- Needed: 300 a year, three in each wheeled robot.
- It hangs a rocking arm of the running gear under the robot's floor plate.
- Datum: the plate's flat underside. The plate is 8 mm steel and can be drilled to suit. The arm's pivot axis lies 73 mm below it, parallel to it.
- The arm is 30 mm thick, with a bush of 12 mm bore over its full thickness. Within 22 mm of the axis its top stands 33 mm above the axis. It rocks 4.5 degrees each way.
- Along the axis, the plate ends 37 mm from the arm's middle.
- Worst loads at the axis: 1,900 N upward, when the loaded robot is about to tip, and 300 N along the axis.
- Dust and floor dirt.

A fork with a cheek on each side of the arm loads the pin in double shear. I mill it from a block of 6061-T6. The slot is 30.4 mm wide, 0.2 mm clear on each side of the arm, and the cheeks are 14.8 mm thick. That makes 60 mm overall, inside the 74 mm available.

A 12 mm pin is pressed into bores reamed to 11.97 mm. Under 1,900 N the cheeks see 1,900/(12 × 29.6) = 5 MPa. If one cheek takes all of the 300 N sideways, 49 mm below the web, it bends at about 9 MPa over its 44 mm depth.

The slot's floor is 49 mm above the pin, so the rocking arm never touches it. The web above is 24 mm thick, enough for four blind M6 threads 16 mm deep. Its inner corners have an 8.5 mm radius, which a 16 mm cutter can follow.

The part in CadQuery (millimetres):

```python
"""Clevis. z = 0 is the floor: the plate's underside is at z = 128, and the pin lies along x at z = 55."""

import cadquery as cq

PITCH = {2: 0.4, 2.5: 0.45, 3: 0.5, 4: 0.7, 5: 0.8, 6: 1, 8: 1.25, 10: 1.5}  # ISO metric coarse


def tapped(m, depth):
    """The cutter of a blind tapped hole, pointing down from the origin. depth is that of the thread."""
    r, core = m / 2, (m - PITCH[m]) / 2
    drill_depth = depth + 2 * PITCH[m]
    return (
        cq.Workplane("XZ")
        .polyline([(0, 0), (r, 0), (r, -depth), (core, -depth), (core, -drill_depth), (0, -drill_depth - 0.6 * core)])
        .close()
        .revolve(360, (0, 0, 0), (0, 1, 0))
    )


def corners_of(x, y):
    return [(x, y), (-x, y), (-x, -y), (x, -y)]


CHASSIS_Z = 128
SWING_THICK = 30
SWING_PIVOT = (140, 55)
SWING_PIN = 12
CLEVIS_CHEEK = 14.8
CLEVIS_WEB = 24
CLEVIS_BOLTS = corners_of(17, 14)

gap, end = SWING_THICK / 2 + 0.2, SWING_PIVOT[1] - 15
half = gap + CLEVIS_CHEEK

slot = (
    cq.Workplane("XY", origin=(0, 0, end))
    .box(2 * gap, 44, CHASSIS_Z - CLEVIS_WEB - end, centered=(True, True, False))
    .edges("|Y and >Z")
    .fillet(8.5)
)
pin_hole = (
    cq.Workplane("YZ", origin=(0, 0, SWING_PIVOT[1]))
    .circle((SWING_PIN - 0.03) / 2)
    .extrude(half + 1, both=True)
)

clevis = (
    cq.Workplane("XY", origin=(0, 0, end))
    .box(2 * half, 44, CHASSIS_Z - end, centered=(True, True, False))
    .cut(slot)
    .faces("<X or >X")
    .edges("<Z")
    .fillet(2)
    .edges(cq.selectors.BoxSelector((-gap - 1, -1, end - 1), (gap + 1, 1, end + 1)))
    .fillet(1)
    .cut(pin_hole)
)

bolt_hole = tapped(6, 16)
for x, y in CLEVIS_BOLTS:
    clevis = clevis.cut(bolt_hole.translate((x, y, CHASSIS_Z)))

result = clevis
```
